The sliding carriage of an air cylinder is an aluminium bridge, closed at each end by this part. Datum: the bridge's end face, the mid-plane and the barrel's 36 mm wide deck.

- Bridge: M4 threads 15.5 mm out, 11 mm up; outline 52 mm wide, top 23.5 mm up.
- Guide bars project 10 mm on both sides, 5 mm below the deck, backs 20.6 mm out. Each drags with up to 54 N.
- A 4 mm oiler shank, head 6 x 1.5 mm, pins each bar at 5 mm.
- Loose wedge strips behind the bars on one side must not slide out; their backs lie 21 to 22.2 mm out.
- A plastic closer projects 9.5 mm. Its head is 18 mm wide, its neck 3.2 mm wide from 3.1 to 5.3 mm up. Hold it vertically.
- A rubber loop round its foot reaches 11 mm, 29.8 mm wide, 2.8 mm up. Its lip spreads 2.1 mm further all round, its top sloping from 1.3 mm up at the loop to 0.5 mm at the edge.
- The cylinder's cap comes within 26 mm.
- 20,000 a year.

This is a shell with a lot to hold inside, needed 20,000 times a year, so it is die-cast in A380. Everything but the oiler holes draws along the barrel's axis, and the core needs no slides.

The piece is 14 mm long. Its pocket is 11.5 mm deep, which clears the end of the rubber loop by 0.5 mm and leaves a 2.5 mm end wall; the loop's lip just passes under this wall. Two ledges, 2 mm thick at the bridge, slide in beside the closer's neck and trap its head and foot. Their draft thickens them toward the end wall, so they press up to 0.2 mm into the top of the loop's end, where the rubber gives way.

In each leg stands a boss with a vee that reaches round the guide bar. Its tips come in to 20 mm from the middle, so they still overlap the wedge strips by 1 mm at their innermost setting. The boss also backs the oiler, whose 4 mm hole and 6.2 mm head seat are the only machining.

Recesses 4.2 mm deep sink the M4 heads below the outer face.

The part in CadQuery (millimetres):

```python
"""Carriage end piece. x runs outward from the bridge's end face; the barrel's deck lies at z = 44."""

from math import radians, tan
import cadquery as cq

MID_Z = 24  # middle of the caps and of the barrel's outline
SCREW_CLEAR = 4.5
HEAD_BORE_D = 7.8
BARREL_H = 40
DECK_HALF = 18
DECK_Z = MID_Z + BARREL_H / 2
VEE_RISE = 15
VEE_Z = MID_Z + VEE_RISE
CARRIAGE_W = 52
TOP_W = 32
TOP_Z = 67.5
END_L, END_DRAFT, POCKET_DRAFT = 14, 2, 3
LEDGE_Z, LEDGE_W, SHOULDER_Z, LEG_Z = 58.6, 1.8, 50, 34
UNDER_Z, LIP_Y = DECK_Z + 0.8, DECK_HALF + 0.7
END_SCREW_Y = 15.5
END_SCREW_Z = 55
END_HEAD_DEPTH = 4.2
END_NOTCH_Z, END_LEG_Y, END_EDGE_R = 54.5, 21.7, 0.4  # floor of the notch beside each head, inside of the legs, blend round the outer face
END_BOSS_Y, END_BOSS_L = 21.1, 9  # seats the oiler
END_LUG_Y, END_VEE_Y = 20, 22.3  # tips and root of the boss's vee, which reaches round the guide bar and shuts the backing strips in at every setting
OILER_X, OILER_Y, OILER_SEAT_D = 5, CARRIAGE_W / 2 - 0.25, 6.2  # a ball oiler lies flush in each leg of each end piece
CREASE_X, CREASE_DROP = 7.5, 0.3  # the top falls away a little more beyond a crease
BAR_GROOVE_H = 6.8
WIPER_Y = 14.9
WIPER_ROOT_Z = 45.3
END_POCKET_DEPTH, END_POCKET_HALF, END_POCKET_Z, END_LEDGE_ZS, END_GAP_HALF = 11.5, 10.3, 65, (47.2, 49.2), 1.7
OILER_D = 4
OILER_L = 6
OILER_HEAD_T = 1.5
SIDES = (-1, 1)


def outline(corners):
    """A closed outline through corners (u, v) or (u, v, radius)."""
    points = [c[:2] for c in corners]
    clockwise = sum(a[0] * b[1] - b[0] * a[1] for a, b in zip(points, points[1:] + points[:1])) < 0
    if clockwise:
        points.reverse()
    face = cq.Face.makeFromWires(cq.Wire.makePolygon([cq.Vector(u, v, 0) for u, v in points], close=True))
    for u, v, *own in corners:
        if own:
            corner = min(face.Vertices(), key=lambda p: (p.Center() - cq.Vector(u, v, 0)).Length)
            face = face.fillet2D(own[0], [corner])
    return face.outerWire()


def flipped(corners):
    return [(-c[0], *c[1:]) for c in reversed(corners)]


def symmetric(half):
    return outline(half + flipped(half))


def across(x):
    """The plane square to the barrel at x; its coordinates are y and z."""
    return cq.Plane.named("YZ", (x, 0, 0))


def drafted(plane, wire, length, draft):
    """A prism on plane that narrows by its draft and keeps its corners sharp; a negative length runs against the normal."""
    tip = wire.offset2D(-abs(length) * tan(radians(draft)), "intersection")[0]
    tip = tip.moved(cq.Location(cq.Vector(0, 0, length)))
    return cq.Solid.makeLoft([wire, tip]).moved(cq.Location(plane))


def hole(start, way, d, depth, draft=0):
    """The tool for a hole from start along way, which narrows by its draft."""
    start, way = cq.Vector(*start), cq.Vector(*way)
    if draft:
        return cq.Solid.makeCone(d / 2, d / 2 - depth * tan(radians(draft)), depth, start, way)
    return cq.Solid.makeCylinder(d / 2, depth, start, way)


def carriage_flank():
    """The outside that bridge and end pieces share, from the top corner to the foot of the leg."""
    top, side = TOP_W / 2, CARRIAGE_W / 2
    return [(top, TOP_Z, 0.7), (top, LEDGE_Z, 0.4), (top + LEDGE_W, LEDGE_Z - 0.2, 1.2), (side, SHOULDER_Z, 3), (side, LEG_Z, 1)]


def end_piece_shell():
    """The outside of a carriage end piece; x = 0 lies on the bridge."""
    leg, notch = END_LEG_Y, VEE_Z + BAR_GROOVE_H / 2 + 0.1
    fall = tan(radians(END_DRAFT))
    ridge, slope = TOP_Z - CREASE_X * fall, fall + CREASE_DROP / (END_L - CREASE_X)
    section = symmetric([*carriage_flank(), (leg, LEG_Z, 1), (leg, notch, 0.4), (LIP_Y, notch, 1), (LIP_Y, UNDER_Z, 0.4)])
    shell = cq.Workplane(obj=drafted(across(0), section, END_L, END_DRAFT))
    vee = [(y, VEE_Z + s * (END_VEE_Y - y)) for y, s in ((END_LUG_Y, 1), (END_BOSS_Y, 1), (END_BOSS_Y, -1), (END_LUG_Y, -1))]
    boss = [(END_LUG_Y, VEE_Z - BAR_GROOVE_H / 2, 0.6), (leg + 1.5, VEE_Z - BAR_GROOVE_H / 2), (leg + 1.5, notch + 1), (END_LUG_Y, notch + 1), *vee]
    for corners in (boss, flipped(boss)):
        shell = shell.union(drafted(across(0), outline(corners), END_BOSS_L, END_DRAFT))
    crease = [(0, ridge + CREASE_X * slope), (2 * END_L, ridge - (2 * END_L - CREASE_X) * slope), (2 * END_L, TOP_Z + 1), (0, TOP_Z + 1)]
    shell = shell.cut(cq.Workplane("XZ").polyline(crease).close().extrude(TOP_W, both=True))
    return shell.faces(">X").edges().fillet(END_EDGE_R)


def end_piece_pocket():
    low, high = END_LEDGE_ZS
    wall = WIPER_Y + 0.45
    section = symmetric([(DECK_HALF, DECK_Z - 1), (DECK_HALF, UNDER_Z - 0.1), (wall, WIPER_ROOT_Z + 0.6), (wall, low, 0.8),
                         (END_GAP_HALF, low, 0.4), (END_GAP_HALF, high, 0.4), (END_POCKET_HALF, high, 1), (END_POCKET_HALF, END_POCKET_Z, 1.5)])
    return drafted(across(0), section, END_POCKET_DEPTH, POCKET_DRAFT)


def end_piece_body():
    body = end_piece_shell().cut(end_piece_pocket())
    for s in SIDES:
        body = body.cut(hole((END_L, s * END_SCREW_Y, END_SCREW_Z), (-1, 0, 0), HEAD_BORE_D, END_HEAD_DEPTH, END_DRAFT))
        notch = [(END_SCREW_Y, END_NOTCH_Z), (CARRIAGE_W, END_NOTCH_Z), (CARRIAGE_W, TOP_Z), (END_SCREW_Y + TOP_Z - END_NOTCH_Z, TOP_Z)]
        body = body.cut(drafted(across(END_L), outline(notch if s > 0 else flipped(notch)), -END_HEAD_DEPTH, END_DRAFT))
        body = body.cut(hole((END_L - END_HEAD_DEPTH, s * END_SCREW_Y, END_SCREW_Z), (-1, 0, 0), SCREW_CLEAR + 0.5, END_L - END_HEAD_DEPTH, END_DRAFT))
    return body


end = end_piece_body()
for s in SIDES:
    seat = (OILER_X, s * (OILER_Y - OILER_HEAD_T), VEE_Z)
    end = end.cut(hole(seat, (0, s, 0), OILER_SEAT_D, 2 * OILER_HEAD_T))
    end = end.cut(hole(seat, (0, -s, 0), OILER_D, OILER_L))

result = end
```
